Each wheel of a travelling bridge runs between two of these parts, which carry it beyond the end of a box beam, 100 mm wide and 200 mm high. From the wheel's axis, the beam ends 145 mm inboard, a buffer's mounting plate stands 200 mm outboard, and the rail lies 125 mm below. A bearing unit with four M14 bolts at 102 × 102 mm sits on each outer face. The wheel comes from below with its axle and 51 mm spacer sleeves already fitted. On driven wheels a 30 mm stud for the gearbox's torque arm is welded on 250 mm inboard. A wheel carries up to 18 kN. Make 96 a year.

Because the wheel set arrives complete, the axle opening has to be a slot from the lower edge. It is 54 mm wide, which passes the 51 mm sleeves with 1.5 mm a side, and ends in a half round at the axis.

The plate is S355, 505 × 180 × 15 mm, laser-cut. It reaches 200 mm outboard to meet the buffer's plate and 305 mm inboard. That laps the beam by 160 mm for welding and leaves room round the stud. Its lower edge stays 35 mm above the rail.

The four bearing holes are tapped M14 in the full 15 mm, so no nuts are needed behind the plate, where the wheel turns. Each plate carries 9 kN. Above the slot 63 mm of height remains; half the load at the outer bolts, 51 mm away, bends it to 23 MPa.

CAD program (CadQuery, mm):

```python
"""Wheel cheek. The axle, at the origin, comes up the slot."""

import cadquery as cq

WHEEL_CHEEK_L, WHEEL_CHEEK_W, WHEEL_CHEEK_T = 505, 180, 15
CHEEK_NOSE, CHEEK_SLOT = 200, 54
UNIT_BOLTS = 102

result = (
    cq.Workplane("XY")
    .moveTo(CHEEK_NOSE - WHEEL_CHEEK_L / 2, 0)
    .rect(WHEEL_CHEEK_L, WHEEL_CHEEK_W)
    .extrude(WHEEL_CHEEK_T)
    .faces(">Z")
    .workplane(origin=(0, 0, 0))
    .moveTo(0, -WHEEL_CHEEK_W / 2)
    .slot2D(WHEEL_CHEEK_W + CHEEK_SLOT, CHEEK_SLOT, 90)
    .cutThruAll()
    .faces(">Z")
    .workplane(origin=(0, 0, 0))
    .rarray(UNIT_BOLTS, UNIT_BOLTS, 2, 2)
    .hole(14)
)
```
